Wanted: the contact for the middle pole, the ring, of a 6.35 mm stereo plug, 100,000 a year. Measure from the face where the plug's shoulder seats.

Your contact's front face lies at 10.2 mm, on an insulator 17.2 mm across. It is centred and keyed by a nylon ring 8.8 mm across, with six ribs 1.2 mm in diameter centred on that circle from 0 degrees and 0.3 mm root blends. The insulator behind is open at 270 degrees, 6.6 mm wide from 7.0 mm radius. A rivet rim, 9 mm across, ends at 11.9 mm; an 11 mm punch forms it from the rear with your part in place.

Touch the plug between 17 and 21 mm with about 6 N. Tip arms at 0 and 180 degrees stay at least 5 mm from the axis up to 19.5 mm, and close in behind that. Add a solder point at 45 degrees, ending at 20.7 mm, for 1.5 mm wire. Expect 10,000 cycles and damp hands.

The contact must press near the axis, yet leave the punch a free way in. The arm therefore leaves the die half open and is folded over the stack after riveting. Phosphor bronze, 0.4 mm thick and nickel plated, suits the short spring, and a progressive die suits the volume.

The 6.2 mm wide arm rises at 270 degrees, slopes inward and ends in an upright pad. An oval boss, embossed while the strip is flat, touches the plug. Its saddle has a 3.3 mm radius, slightly wider than the plug, and stands 2.82 mm from the axis. The plug moves it by 3.175 − 2.82 = 0.36 mm.

At 6 N the root sees 6 × 7.0/0.165 = 255 MPa. Bends have a 1 mm inside radius, 2.5 thicknesses. The boss is 0.6 mm high and about 1 mm from the pad's sides.

Its middle lies at 17.4 mm, close to the front of the allowed band, so it needs a trial with plugs at their limits.

The part in CadQuery (millimetres):

```python
"""Ring plate. z runs to the rear from its front face, which lies 10.2 mm behind the face where the plug's shoulder seats."""

import math
import cadquery as cq

BARREL = 7.8
FLANGE_T = 0.9
WAFER_T, TIP_T, SHORT_T = 0.5, 0.5, 0.4
Z_RING = BARREL + FLANGE_T + WAFER_T + TIP_T + WAFER_T
DISC_D = 12.7
CENTRING_D = 8.8
RIBS, RIB_D, RIB_ROOT_R = 6, 1.2, 0.3  # on the centring ring; they key this plate
HOLE_PLAY = 0.1
CORNER_R = 0.25


class Strip:
    def __init__(self, heading, width, t, legs):
        self.heading, self.width, self.t, self.legs = heading, width, t, legs


ARM_W = 6.2
LUG_W = 4.75
LUG_AT, BEND_R = 8.6, 1.0
DOME_R, DOME_H, CRADLE_R = 1.3, 0.6, 3.3  # the embossed boss; its saddle is a little wider than the plug
SHORT_OPEN = (35,)
RING_ARM = Strip(270, ARM_W, SHORT_T, [(7.2, 90, BEND_R), (0.6, 69, BEND_R), (3.6, -69, BEND_R)])
RING_PAD_L, RING_PAD_R = 3.4, 1.5
BOSS_AT, BOSS_L, SADDLE_DEPTH, SADDLE_BLEND = 1.7, 2.0, 0.12, 0.8  # BOSS_L: between the centres of its round ends
RING_LUG = Strip(45, LUG_W, SHORT_T, [(LUG_AT, 90, BEND_R)])
LUG_TOP, LUG_HOLE_AT, LUG_HOLE, LUG_CORNER = 20.7, 17.0, 2.0, (1.3, 0.9)


def frames(strip):
    """The strip's middle plane at the start and at the end of each bend; x runs along the strip."""
    here, found = cq.Location((0, 0, strip.t / 2), (0, 0, 1), strip.heading), []
    for flat, angle, radius in strip.legs:
        centre = (radius + strip.t / 2) * (1 if angle > 0 else -1)
        start = here * cq.Location((flat, 0, 0))
        bend = cq.Location((0, 0, 0), (0, 1, 0), -angle)
        here = start * cq.Location((0, 0, centre)) * bend * cq.Location((0, 0, -centre))
        found += [cq.Plane(start), cq.Plane(here)]
    return found


def opened(arm, angles=SHORT_OPEN):
    """An arm as it leaves the die: its first bends are as long, but flatter."""
    legs = [(flat, new, (radius + arm.t / 2) * abs(angle / new) - arm.t / 2) for (flat, angle, radius), new in zip(arm.legs, angles)]
    return Strip(arm.heading, arm.width, arm.t, legs + arm.legs[len(legs):])


def middle_line(planes):
    """The arcs and straights through a strip's frames."""
    edges = []
    for k, (a, b) in enumerate(zip(planes, planes[1:])):
        if k % 2:
            edges.append(cq.Edge.makeLine(a.origin, b.origin))
        else:
            edges.append(cq.Edge.makeTangentArc(a.origin, a.xDir, b.origin))
    return cq.Wire.assembleEdges(edges)


def bent_strip(strip, leaf):
    """A strip swept through its bends, and the flat leaf that ends it."""
    planes = frames(strip)
    section = cq.Plane(planes[0].origin, planes[0].yDir, planes[0].xDir)
    bends = cq.Workplane(section).rect(strip.width, strip.t).sweep(middle_line(planes))
    end = cq.Workplane(planes[-1]).placeSketch(leaf).extrude(strip.t / 2, both=True)
    return bends.union(end)


def ribbed(play):
    """The hole that goes over the centring ring, as a solid to cut with."""
    radius = (CENTRING_D + play) / 2
    return (
        cq.Workplane("XY")
        .circle(radius)
        .extrude(SHORT_T)
        .polarArray(CENTRING_D / 2, 0, 360, RIBS)
        .circle((RIB_D + play) / 2)
        .extrude(SHORT_T)
        .edges("|Z")
        .filter(lambda e: abs(math.hypot(e.Center().x, e.Center().y) - radius) < 0.01)
        .fillet(RIB_ROOT_R - play / 2)
    )


def disc(strips, hole):
    """A contact plate's flat middle: the disc and the roots of its strips."""
    plate = cq.Workplane("XY").circle(DISC_D / 2).extrude(SHORT_T)
    for strip in strips:
        root = cq.Workplane("XY").box(strip.legs[0][0], strip.width, SHORT_T, centered=(False, True, False))
        plate = plate.union(root.rotate((0, 0, 0), (0, 0, 1), strip.heading))

    def inside_corner(edge):
        # on the rim, but not the rim's own seam at y = 0
        at = edge.Center()
        return abs(math.hypot(at.x, at.y) - DISC_D / 2) < 0.01 and abs(at.y) > 0.01

    return plate.edges("|Z").filter(inside_corner).fillet(CORNER_R).cut(hole)


def pad(length, radius, width=ARM_W):
    """A leaf with round corners."""
    return cq.Sketch().push([(length / 2, 0)]).rect(length, width).reset().vertices(">X").fillet(radius).reset()


def lug(strip, level):
    """A solder lug with cut corners; it ends at LUG_TOP, whatever its plate's level."""
    foot = level + frames(strip)[-1].origin.z
    top, (long, wide) = LUG_TOP - foot, LUG_CORNER
    side = [(0, LUG_W / 2), (top - long, LUG_W / 2), (top, LUG_W / 2 - wide)]
    outline = [(x, -y) for x, y in side] + side[::-1]
    return (
        cq.Sketch()
        .polygon(outline + outline[:1])
        .reset()
        .vertices("not <X")
        .fillet(CORNER_R)
        .reset()
        .push([(LUG_HOLE_AT - foot, 0)])
        .circle(LUG_HOLE / 2, mode="s")
        .reset()
    )


def dome(length):
    """An oval emboss across the pad, with a saddle in its middle."""
    half, slant = length / 2, DOME_R * math.sqrt(0.5)
    body = (
        cq.Workplane("XY", origin=(0, 0, DOME_H - DOME_R))
        .moveTo(0, -half - DOME_R)
        .threePointArc((slant, -half - slant), (DOME_R, -half))
        .lineTo(DOME_R, half)
        .threePointArc((slant, half + slant), (0, half + DOME_R))
        .close()
        .revolve(360, (0, 0, 0), (0, 1, 0))
        .intersect(cq.Workplane("XY").box(ARM_W, ARM_W, DOME_R, centered=(True, True, False)))
    )
    cradle = (
        cq.Workplane("XY")
        .cylinder(2 * DOME_R, CRADLE_R)
        .rotate((0, 0, 0), (0, 1, 0), 90)
        .translate((0, 0, DOME_H - SADDLE_DEPTH + CRADLE_R))
    )
    saddle_rim = cq.selectors.BoxSelector((-DOME_R, -0.9 * half, DOME_H / 2), (DOME_R, 0.9 * half, 2 * DOME_H))
    return body.cut(cradle).edges(saddle_rim).fillet(SADDLE_BLEND)


PLATE_HOLE = ribbed(HOLE_PLAY)
closed = True

arm, boss = RING_ARM if closed else opened(RING_ARM), dome(BOSS_L)
pad_at = frames(arm)[-1].location

result = (
    disc([arm, RING_LUG], PLATE_HOLE)
    .union(bent_strip(arm, pad(RING_PAD_L, RING_PAD_R)))
    .union(bent_strip(RING_LUG, lug(RING_LUG, Z_RING)))
    .union(cq.Workplane(obj=boss.val().moved(pad_at * cq.Location((BOSS_AT, 0, SHORT_T / 2)))))
    .cut(cq.Workplane(obj=boss.val().moved(pad_at * cq.Location((BOSS_AT, 0, -SHORT_T / 2)))))
)
```
